- Joins two tubes of neighbouring coil slabs, so that refrigerant passes from one slab to the next.
- Datum: the midpoint between the two tube mouths, which lie in one plane and face the same way. Their centres are 30.2 mm apart.
- The mouths are copper, with a bore of 5.64 mm and a short flare at the rim.
- The joints are permanent and made from the open side, with other joints close by.
- Pressure up to 4.2 MPa, hot in heating and cold and wet in cooling.
- An electrical box stands 49 mm beyond the mouths.
- One per unit, 300,000 a year.

A U of soft copper tube, bent and brazed in, is the plainest link between two mouths that face the same way. I take tube of 5.5 x 0.4 mm: it leaves 0.07 mm all round in the 5.64 mm bore, a gap that brazing alloy fills by itself.

Each leg is 9 mm long. Seven go into the mouth, and 2 stay outside to keep the bow clear of the flared rim and the torch. The lap of 7 mm gives about 120 mm² of joint against an end force of 100 N, so the joint is stressed below 1 MPa.

The hoop stress is 4.2 x 2.35 / 0.4 = 25 MPa, which soft copper bears. The bow is a half circle of 15.1 mm radius, 2.7 times the tube's diameter, so it bends without flattening much. It stands 20 mm out from the mouths, well short of the box.

The part in FreeCAD (millimetres):

```python
"""Front crossover. z = 0 lies at the tips of its legs, 7 mm inside the tube mouths that it joins."""

import math
import FreeCAD as App
import Part
from FreeCAD import Vector

GAP = 0.5
SHEET = 0.76
SLAB_L, TUBE_PITCH, ROW_PITCH, SLAB_FOOT, SLAB_ANGLES = 90, 21, 12.7, (-159, 69), (0, 40, 152)
BEND_D = 5.5
BEND_WALL = 0.4
BEND_LEG = 9
SIDE_X = (-342, 271.7)
TUBES = [(SLAB_L / 2 + (k - 3.5) * TUBE_PITCH / 2, (0.5 + k % 2) * ROW_PITCH) for k in range(8)]


def slab_planes():
    """The three slabs stand corner to corner like a roof: x along the slab, y upstream, z along the tubes."""
    foot, planes = Vector(SIDE_X[0] + SHEET + GAP, *SLAB_FOOT), []
    for angle in SLAB_ANGLES:
        a = math.radians(angle)
        x_dir = Vector(0, math.sin(a), math.cos(a))
        y_dir = Vector(0, -math.cos(a), math.sin(a))
        planes.append(App.Placement(foot, App.Rotation(x_dir, y_dir, Vector(1, 0, 0), "ZXY")))
        foot = foot + x_dir * (SLAB_L + 0.3)
    return planes


SLABS = slab_planes()
PORTS = [[tuple(slab.multVec(Vector(*t, 0)))[1:] for t in TUBES] for slab in SLABS]
CROSSOVERS = {f"{row}{place} crossover".capitalize(): (PORTS[k][6 + a], PORTS[k + 1][a]) for a, row in enumerate(("", "outer ")) for k, place in enumerate(("front", "top"))}


def u_path(span, leg):
    """Its two tips lie on z = 0, its bow above."""
    left, right = Vector(-span / 2, 0, leg), Vector(span / 2, 0, leg)
    return Part.Wire([
        Part.LineSegment(Vector(-span / 2, 0, 0), left).toShape(),
        Part.Arc(left, Vector(0, 0, leg + span / 2), right).toShape(),
        Part.LineSegment(right, Vector(span / 2, 0, 0)).toShape(),
    ])


ends = CROSSOVERS["Front crossover"]
span = math.dist(*ends)

path = u_path(span, BEND_LEG)
outer, inner = [
    path.makePipeShell([Part.Wire([Part.makeCircle(r, Vector(-span / 2, 0, 0))])], True, False)
    for r in (BEND_D / 2, BEND_D / 2 - BEND_WALL)
]
result = outer.cut(inner)
Part.show(result)
```
